The driver's side openings on our forklift are closed by swinging gates, and this is a gate's upper rail. We make 300 a year. Coordinates are (y forward, z up) from the ground under the front axle; the rail lies in one upright plane.

At the rear it is welded to the inside of a hinge plate, which covers y = −1,159 to −1,016. The rail should meet it near z = 1,530 and overlap it by at least 60 mm.

In the middle it is welded along the upper front of a ring, made of 25.4 mm tube on a centre-line radius of 184 about (−822, 1,287). At the front it ends on a latch plate that spans y = −385 to −238 and z = 905 to 1,065.

Someone may lean on the front end with 300 N sideways; a lower rail takes half. Hands slide along the rail.

The rail has to hug a ring between two plates, so I bend it once, about the ring's own centre. With 25.4 mm tube the bend's radius is 184 + 25.4 + 0.1 = 209.5 mm. It then lies against the ring through 44°, with a gap of 0.1 that a weld bridges. At over eight diameters the tube bends without flattening much.

Two straight ends run on as tangents: one back to (−1,090, 1,536), with 74 mm on the hinge plate, the other down to (−325, 991) on the latch plate. The whole tube is about 1,000 mm long.

The wall is 2 mm, in S355. Half of 300 N on a lever of 759 mm, taken along the tube from the hinge plate's edge, gives 114 N m, and the section modulus of 798 mm³ turns that into 143 MPa. Twist adds 41 MPa of shear. The tube weighs about 1.2 kg, so the gate swings easily. Both ends are cut square and deburred for the hands.

CAD program (build123d, mm):

```python
"""Gate top tube, drawn flat: the program's X is y (forward), its Y is z (up), and its Z = 0 is the rail's middle plane."""

import math
from build123d import *

def circle(radius, angles, centre=(0, 0)):
    return [(centre[0] + radius * math.cos(math.radians(a)), centre[1] + radius * math.sin(math.radians(a))) for a in angles]


EDGE_BREAK = 0.3  # on the cut and sawn edges that a hand meets
GATE_TUBE, GATE_RING_AT, GATE_RING_R, GATE_END_Y = (25.4, 2), (-822, 1287), 184, -1090
GATE_TOP_ANGLES = (82, 38)
GATE_TIP_Y = -325
CUT = Mode.SUBTRACT


def dress(piece, axis=Axis.Z, circles=False):
    """Breaks the edges round the first and the last flat face along an axis: both faces of a plate, both ends of a sawn length."""
    faces = piece.faces().filter_by(GeomType.PLANE).sort_by(axis)
    chamfer([edge for face in (faces[0], faces[-1]) for edge in face.edges() if circles or not edge.is_closed], EDGE_BREAK)


def bent_tube(line, radii, d, wall=0):
    """Tube or rod along a line in the XY plane, with these centre-line radii."""
    with BuildLine() as path:
        FilletPolyline(*line, radius=radii)
    with BuildSketch(Plane(line[0], z_dir=Vector(line[1]) - Vector(line[0]))) as section:
        Circle(d / 2)
        if wall:
            Circle(d / 2 - wall, mode=CUT)
    sweep(section.sketch, path.line)


def on_gate_tangent(angle, y):
    """The point at y of the tube that touches the ring at that angle."""
    ((y0, z0),) = circle(GATE_RING_R + GATE_TUBE[0] + 0.1, [angle], GATE_RING_AT)
    return y, z0 - (y - y0) / math.tan(math.radians(angle))


def gate_top_line():
    reach = (GATE_RING_R + GATE_TUBE[0] + 0.1) / math.cos(math.radians(GATE_TOP_ANGLES[0] - GATE_TOP_ANGLES[1]) / 2)
    corner = circle(reach, [sum(GATE_TOP_ANGLES) / 2], GATE_RING_AT)[0]
    return [on_gate_tangent(GATE_TOP_ANGLES[0], GATE_END_Y), corner, on_gate_tangent(GATE_TOP_ANGLES[1], GATE_TIP_Y)], [GATE_RING_R + GATE_TUBE[0] + 0.1]


with BuildPart() as part:
    bent_tube(*gate_top_line(), *GATE_TUBE)
    dress(part, Axis.X, circles=True)

result = part.part
```
